Each end of a router's welded bed needs a piece that joins its two side beams and carries the sheet covers. Heights are from the floor, widths from the bed's centreline. The beams end in 200 mm squares centred 860 mm to each side, between 566 and 766 mm high. A vacuum pump 430 mm wide must pass through on the centreline, from 300 to 750 mm high.

The covers' M6 screws arrive at ±235 and ±733 mm, 856 high; at ±948 mm, 824 and 702 high; and at ±475 and ±875 mm, 215 high. Inside the covers there is room for 1,938 mm of width, up to 870 mm high; but from 298 to 644 mm high the front cover leaves only 1,920 mm. The covers are light, but the machine shakes. Both ends should use the same piece: 240 a year.

One flat plate can do both jobs, joining the beams and offering a thread wherever a cover needs one. I cut it by laser from 6 mm S235, 1,920 wide and 688 high, with its lower edge 180 mm above the floor. It is welded across the beam ends, flush with their outer sides. The lower front cover fits over that width with nothing to spare, so any weld on the outer sides is ground flush up to 644 mm high.

The window is 1,440 x 458 mm and runs from 298 to 756 mm high. That gives the pump 2 mm below and 6 mm above. At the sides it stops 40 mm short of the beams, which leaves metal for the inner welds. Its corners have a 20 mm radius, so that no sharp notch starts a crack.

Twelve M6 holes are tapped straight into the plate, whose thickness gives one diameter of thread. The outermost sit 12 mm from the edge, enough for light covers. The pattern is symmetrical, so the same plate serves front and back.

The part in build123d (millimetres):

```python
"""End plate, lying flat: x runs across the bed from its centreline, y up from the plate's lower edge (180 mm above the floor), z outward from the beam ends."""

from collections import namedtuple
from build123d import *

SIDES = (1, -1)
UP = (0, 0, 1)
RIGHT = (1, 0, 0)
LEFT = (-1, 0, 0)
BACK = (0, 1, 0)
FRONT = (0, -1, 0)
SHEET_T = 2
BED_HALF, BED_FRONT, BED_L = 960, -200, 4536
BED_BACK = BED_FRONT + BED_L
TIE_BOX = (100, 100, 4)
BED_FLOOR = 200
TIE_TOP = BED_FLOOR + TIE_BOX[1]
END_T = 6
END_Z = (180, 868)
END_WINDOW = (1440, 458)
Screws = namedtuple("Screws", "head d length spots locked", defaults=[False])  # a spot lies on the work under the head, its z pointing out; locked: by a washer
BELOW = (Align.CENTER, Align.CENTER, Align.MAX)
CUT = Mode.SUBTRACT


def frame(x, y, z, out=UP, along=None):
    return Location(Plane((x, y, z), x_dir=along, z_dir=out))


def facing_front(x, y, z):
    return frame(x, y, z, FRONT, RIGHT)


def facing_back(x, y, z):
    return frame(x, y, z, BACK, LEFT)


def spots(places, points, z, below=False):
    """Spots at points (x, y) and height z of each place; below: the head looks along -z."""
    return [at * Pos(x, y, z) * Rot(180 * below, 0, 0) for at in places for x, y in points]


def within(at, places):
    return [at.inverse() * place for place in places]


def hole(at, places, d, depth):
    with Locations(*within(at, places)):
        Cylinder(d / 2, depth, align=BELOW, mode=CUT)


def tap(at, *sets):
    """Threads through a wall or plate."""
    for screws in sets:
        hole(at, screws.spots, screws.d, screws.length + 20)


END_AT, END_H = [facing_front(0, BED_FRONT, END_Z[0]), facing_back(0, BED_BACK, END_Z[0])], END_Z[1] - END_Z[0]
PLINTH_AT, REAR_COVER_AT = [at * Pos(0, 0, END_T) for at in END_AT]
COVER_HOLES = [(s * x, z - END_Z[0]) for s in SIDES for x, z in ((235, 856), (733, 856), (948, 824), (948, 702))]
PLINTH_HOLES = [(s * x, 35) for s in SIDES for x in (475, 875)]
END_SCREWS = Screws("Button", 6, 8, spots([PLINTH_AT, REAR_COVER_AT], COVER_HOLES + PLINTH_HOLES, SHEET_T), locked=True)

with BuildPart() as plate:
    with BuildSketch():
        RectangleRounded(2 * BED_HALF, END_H, 4, align=(Align.CENTER, Align.MIN))
        with Locations((0, TIE_TOP - END_Z[0] - 2)):
            RectangleRounded(*END_WINDOW, 20, align=(Align.CENTER, Align.MIN), mode=CUT)
    extrude(amount=END_T)
    tap(END_AT[0], END_SCREWS)

result = plate.part
```
